- Holds a soft bumper ring under the outer arm of a SCARA robot, where the inner arm's flank runs into it if the elbow overruns.
- The arm's flat sole has a 14 mm bore, 6.5 mm deep, with an M8 thread above it that ends 26 mm above the sole.
- The bumper ring has a 14.1 mm bore and is 22 mm high. It has to sit between 10 and 32 mm below the sole, level with the flank that strikes it.
- A 20 mm washer under the ring keeps it on; the ring must come off easily, because it is renewed after a hit.
- A blow pushes sideways with 1.8 kN at the ring's mid-height.
- 500 needed each year.

One M8 screw from below can hold washer, bush and ring, so a new ring needs one tool. The bush is then a plain turned part in C45, bored 9 mm for the screw.

From the top: a spigot of 13.96 mm, 6 mm long, centres it in the arm and stops 0.5 mm short of the bore's end, so the foot seats first. The foot, 22 mm in diameter and 10 mm high, sets the ring's level. Below it a 14 mm journal, 22 mm long, carries the ring, and the washer tightens against steel, not against the ring.

At the journal's root the blow bends with 1.8 kN × 11 mm = 20 N m. The 14 / 9 mm section has 223 mm³, so the blow adds 89 MPa. The screw's clamp of about 16 kN already presses on its 90 mm² with 177 MPa. Together that is 266 MPa on the pressed side, within the 305 MPa at which normalised C45 yields, but with only about 15% to spare. At the sole the moment is 38 N m. The screw, at about 16 kN, holds the foot's rim down with 16 kN × 10.5 mm = 168 N m, as the rim's chamfer takes 0.5 mm off the lever. The surface is blackened.

The part in CadQuery (millimetres):

```python
"""Stop bush."""

import cadquery as cq

CLEAR = {3: 3.4, 4: 4.5, 5: 5.5, 6: 6.6, 8: 9, 10: 11}
LEAD_IN = 0.5

STOP_BUSH_D = 14
STOP_FOOT = (22, 10)
STOP_SPIGOT = 6
STOP_RING_H = 22

bush = (
    cq.Workplane("XY")
    .circle(STOP_FOOT[0] / 2)
    .extrude(-STOP_FOOT[1])
    .edges("%CIRCLE")
    .chamfer(LEAD_IN)
    .faces("<Z")
    .workplane()
    .circle(STOP_BUSH_D / 2)
    .extrude(STOP_RING_H)
    .faces("<Z")
    .edges()
    .chamfer(LEAD_IN)
    .faces(">Z")
    .workplane()
    .circle(STOP_BUSH_D / 2 - 0.02)
    .extrude(STOP_SPIGOT)
    .faces(">Z")
    .edges()
    .chamfer(LEAD_IN)
    .faces(">Z")
    .workplane()
    .hole(CLEAR[8])
)

result = bush
```
